Along the far side of a plasma table's welded base, 3,860 mm long, a bar carries the gantry's guide rail and rack.

Heights from the side plate's top edge, lengths from the table's middle (+ toward the parking end), mm:
- Rail 25: foot 23 wide, centre at 128, length 3,820, M6 every 60.
- Rack: back at 96, teeth down, from -1,750 to +1,869; 24 M6 screws at 150.8, 9 below its back. Drive force 998 N at most, 20° teeth.
- Stops: M16 at -1,800 and +1,900, height 31. Two buffers, one a side, stop 320 kg from 847 mm/s in 17 mm.
- Sensor targets: M8 at -1,479 and +1,819, height 15.
- Lashing eye: M10 at -1,900, height 31.
- The overrunning torch comes within 61 inboard of the rail's seat.
- Rail and rack must be straight without shims.
- 40 a year.

Rail and rack need straight seats over nearly four metres, and welding the base would pull any finished seat out of line. So the bar is sawn from solid S235, welded in and stress-relieved, and only then milled and tapped.

The section is 60 x 160 mm. Milling takes 2 mm off the outer face and leaves 58 mm behind the rail, which keeps 3 mm from the torch at the end of its overrun.

Two shoulders are left standing 2 mm proud. The rail is pushed up against the one at 139.5 mm. The rack's back bears on the underside of a 10 mm land, which also takes the teeth's separating force: 998 N x tan 20° = 363 N.

At the stops, 320 kg at 0.847 m/s is 115 J. Shared by two buffers over 17 mm with force rising evenly, that peaks at about 6.8 kN each. The M16 threads are therefore 28 mm deep, which a solid bar has room for.

The part in FreeCAD (millimetres):

```python
"""Rail bar far. The outer face is milled back below two shoulders, the datums of the rail and of the rack."""

import math
import FreeCAD as App
import Part
from FreeCAD import Vector


def row(count, pitch, middle=0):
    return [middle + (k - (count - 1) / 2) * pitch for k in range(count)]


PITCH = {3: 0.5, 4: 0.7, 5: 0.8, 6: 1, 8: 1.25, 10: 1.5, 12: 1.75, 16: 2, 24: 3}
RAIL_W = 23
RAIL_PITCH = 60
BASE_L = 3860
RIM_Z = 795
BAR_W = 60
BAR_H = 160
SHOULDER = 2
END_X = BASE_L / 2
BAND_Z = RIM_Z - BAR_H
MODULE = 2
X_RACK_TEETH = 576
TEETH_PER_SCREW = 24
TOOTH_PITCH = math.pi * MODULE
X_RANGE = (-3290, 0)
TARGET_LEAD = 8  # a target's edge trips its sensor 1.5 past the end of the travel, ahead of the buffer
X_RAIL_L, RAIL_Z, RACK_START, RACK_TOP, RACK_LAND = 3820, 763, -1750, 731, 10
RACK_HOLE_DROP = 9
GANTRY_X = 1695
STOP_X = 1900
STOP_Z = 666
STOP_SCREW = 16
FRONT_STOP_X = 2 * GANTRY_X + X_RANGE[0] - STOP_X  # the buffers have spent their stroke with the torch 7 short of the rim
HOME_X = 124
HOME_Z = -113


def spots(xs, z):
    """Places on the milled face, at a height over the rail's axis."""
    return [Vector(x, 0, z) for x in xs]


def drill(body, at, d, depth):
    return body.cut([Part.makeCylinder(d / 2, depth, p, Vector(0, -1, 0)) for p in at])


def tap(body, at, d, depth):
    """Blind threads; the core hole runs three pitches deeper."""
    body = drill(body, at, round(d - PITCH[d] + 0.01, 1), depth + 3 * PITCH[d])
    return drill(body, at, d, depth)


rack_middle = RACK_START + X_RACK_TEETH * TOOTH_PITCH / 2
rail_holes = spots(row(int((X_RAIL_L - 30) // RAIL_PITCH) + 1, RAIL_PITCH), 0)
rack_holes = spots(
    row(X_RACK_TEETH // TEETH_PER_SCREW, TEETH_PER_SCREW * TOOTH_PITCH, rack_middle),
    RACK_TOP - RACK_HOLE_DROP - RAIL_Z,
)
stops = spots((FRONT_STOP_X, STOP_X), STOP_Z - RAIL_Z)
plug_screws = spots([-STOP_X], STOP_Z - RAIL_Z)  # they shut the M10 threads for lashing eyes
target_x = GANTRY_X + HOME_X  # a screw head
limit_x = target_x + X_RANGE[0] - TARGET_LEAD  # trips the far sensor at the other end of the travel
targets = spots((target_x, limit_x), HOME_Z)

shoulder, top, bottom = RAIL_W / 2, RIM_Z - RAIL_Z, BAND_Z - RAIL_Z
land_bottom = RACK_TOP - RAIL_Z
land_top = land_bottom + RACK_LAND
outline = [
    (SHOULDER - BAR_W, bottom),
    (0, bottom),
    (0, land_bottom),
    (SHOULDER, land_bottom),
    (SHOULDER, land_top),
    (0, land_top),
    (0, shoulder),
    (SHOULDER, shoulder),
    (SHOULDER, top),
    (SHOULDER - BAR_W, top),
]
points = [Vector(-END_X, y, z) for y, z in outline]
part = Part.Face(Part.makePolygon(points + points[:1])).extrude(Vector(BASE_L, 0, 0))
part = tap(part, rail_holes + rack_holes, 6, 15)  # rail bed 25
part = tap(part, targets, 8, 20)
part = tap(part, stops, STOP_SCREW, 28)
part = tap(part, plug_screws, 10, 24)

result = part
Part.show(result)
```
